- This is the back wall of a robot's welded stand. All supply lines enter here, and the encoder batteries are changed from here.
- Positions are from the middle of the bottom edge, on the foot plate, seen from behind.
- Side walls butt against it, outer faces at ±320 mm. The top plate also butts against it, from 275 to 295 mm up.
- Connector plate: 300 × 200 mm, centred 150 left and 135 up, M6 screws 276 × 176 mm apart. Its sockets and air union reach inward.
- Battery cover: 200 × 160 mm, centred 180 right and 135 up, M6 screws 176 × 136 mm apart. A 120 × 90 mm board and a 102 × 104 mm tray on its back must pass through the wall; screw ends stand 2 mm out of the tray above and below.
- An M6 protective earth point is needed inside.
- Load: up to 13 kN downward. Yearly need: 60.

Two covers, an earth point and four seams decide this wall. I laser-cut it from 10 mm S235, thick enough to thread for all the M6 screws.

It is 700 mm wide and 305 mm high, so it stands 30 mm proud of each side wall and 10 mm proud of the top plate. The outside joints then become plain inside corners, which take a fillet weld without edge preparation.

Each opening is 24 mm smaller than its cover on every side, which leaves room for the screws and a closed rim against dust. The battery opening is 152 × 112 mm: the tray passes with 4 mm above and below, its screw ends with 2 mm, the board with 16 mm at each side.

The earth thread is 30 mm right of the middle, in the strip between the two covers. Beside both openings and this thread 290 mm of wall remain, so 13 kN gives 13,000 / 2,900 = 4.5 MPa.

The model, in build123d:

```python
"""Plinth rear."""

from build123d import *

EDGE_BREAK = 0.5  # on the cut edges of the large plates, for hands and paint; small pieces are tumbled
PLINTH_WIDTH = 640
PLINTH_HEIGHT = 315
REAR_PROUD = (30, 10)  # of the rear plate, at the sides and on top
PLINTH_PLATE = 20
PLINTH_WALL = 10
WALL_HEIGHT = PLINTH_HEIGHT - 2 * PLINTH_PLATE
PANEL = (300, 200)
PANEL_AT = (-150, 135)
HATCH = (200, 160)
HATCH_AT = (180, 135)
COVER_LAP = 24
EARTH_AT = (30, 135)  # inside the rear wall
ON_EDGE = (Align.CENTER, Align.MIN)


def corners_of(size, centre=(0, 0), inset=0):
    return [(centre[0] + i * (size[0] / 2 - inset), centre[1] + j * (size[1] / 2 - inset)) for i in (-1, 1) for j in (-1, 1)]


def on_top(z, places=((0, 0),)):
    return Locations(*[Pos(x, y, z) for x, y in places])


def cut_rims(face):
    """The outline and the windows of a plate's face, without its round holes."""
    return [face.outer_wire()] + [wire for wire in face.inner_wires() if len(wire.edges()) > 1]


def break_edges(plate):
    """Chamfers the cut rims on both faces of a flat plate."""
    chamfer([edge for face in plate.faces().filter_by(Plane.XY) for wire in cut_rims(face) for edge in wire.edges()], EDGE_BREAK)


with BuildPart() as wall:
    with BuildSketch():
        Rectangle(PLINTH_WIDTH + 2 * REAR_PROUD[0], WALL_HEIGHT + PLINTH_PLATE + REAR_PROUD[1], align=ON_EDGE)
        for size, at in ((PANEL, PANEL_AT), (HATCH, HATCH_AT)):
            with Locations(at):
                RectangleRounded(size[0] - 2 * COVER_LAP, size[1] - 2 * COVER_LAP, 10, mode=Mode.SUBTRACT)
    extrude(amount=PLINTH_WALL)
    break_edges(wall)
    with on_top(PLINTH_WALL, corners_of(PANEL, PANEL_AT, COVER_LAP / 2) + corners_of(HATCH, HATCH_AT, COVER_LAP / 2) + [EARTH_AT]):
        Hole(6 / 2)

result = wall.part
```
